The eye joins a balancer's rod to the swinging lower arm of a robot. It pulls with up to 33 kN and rocks through about 170° relative to the arm.

From the pin's centre: the rod comes in along one line and ends in a Ø50 collar whose face stands 88 mm away. An M24 × 2 thread projects 37 mm from that face toward the pin. The eye must clamp the collar and must not unscrew.

Round the pin sits a sealed roller bearing, 35 × 62 × 36 mm. Its outer ring belongs in the eye and can be pressed in on a bench. The arm's slot is 45 mm wide, and its floor is 53 mm from the pin's centre. The eye needs side float there, since the arm flexes.

Coolant and dust reach it. One per robot, 150 a year.

The slot decides the thickness: 40 mm leaves 2.5 mm of float on each side and covers the 36 mm bearing. A head of 42 mm radius clears the slot's floor by 11 mm.

Round the bearing the wall is 11 mm. At full pull its two sides carry 33,000 / (2 × 11 × 38) = 39 MPa on average. Bending of the ring adds to that, but C45 has ample strength left.

The bearing seat is bored to 61.98 mm for a light press and is 38 deep. A 2 mm lip with a Ø57 opening stops the ring in the middle of the eye.

The shank is 58 mm wide and runs into the head with 20 mm radii. Its M24 × 2 thread takes all 37 mm of the rod, one and a half diameters, and an M6 set screw from the side locks it.

The outline is flat, so the eye is milled from flat bar, then painted.

The model, in CadQuery:

```python
"""Rod eye."""

import cadquery as cq

LEAD = 0.5  # lead-in chamfer
TIGHT = 0.01

ROD_THREAD = 24
ROD_PITCH = 2
ROD_THREAD_LENGTH = 38
EYE_LENGTH = 88
EYE_R = 42
EYE_T = 40
EYE_BEARING = (35, 62, 36)  # SL045007: sealed, full of rollers, and greased through its pin: 79 kN static
EYE_SHANK = 58
SET_SCREW = 6


def eye_blank():
    shank = cq.Workplane("XY", origin=(-EYE_LENGTH, 0, 0)).box(
        EYE_LENGTH, EYE_SHANK, EYE_T, centered=(False, True, True)
    )
    return (
        cq.Workplane("XY")
        .circle(EYE_R)
        .extrude(EYE_T / 2, both=True)
        .union(shank)
        .edges("|Z")
        .edges(">>X[1]")  # where the shank meets the eye
        .fillet(20)
    )


def rod_hole():
    """The tapped hole for the rod, with its drill point."""
    r, core = ROD_THREAD / 2, (ROD_THREAD - ROD_PITCH) / 2
    thread = round(ROD_THREAD_LENGTH + 1.75 * ROD_PITCH)
    depth = round(thread + 2.5 * ROD_PITCH)
    return (
        cq.Workplane("XY", origin=(-EYE_LENGTH, 0, 0))
        .polyline([(0, 0), (0, r), (thread, r), (thread, core), (depth, core), (depth + 0.6 * core, 0)])
        .close()
        .revolve(360, (0, 0, 0), (1, 0, 0))
    )


def set_screw_hole():
    return (
        cq.Workplane("XZ", origin=(22 - EYE_LENGTH, EYE_SHANK / 2, 0))
        .circle(SET_SCREW / 2)
        .extrude((EYE_SHANK - ROD_THREAD) / 2 + 1)
    )


eye = (
    eye_blank()
    # shoulder and bearing seat
    .faces(">Z")
    .workplane(origin=(0, 0, 0))
    .cboreHole(EYE_BEARING[1] - 5, EYE_BEARING[1] - 2 * TIGHT, (EYE_T + EYE_BEARING[2]) / 2)
    # the seat's rim lies between the shank's fillets and the eye in radius
    .faces(">Z")
    .edges(cq.selectors.RadiusNthSelector(1))
    .chamfer(2 * LEAD)
    .cut(rod_hole())
    .cut(set_screw_hole())
)

result = eye
```
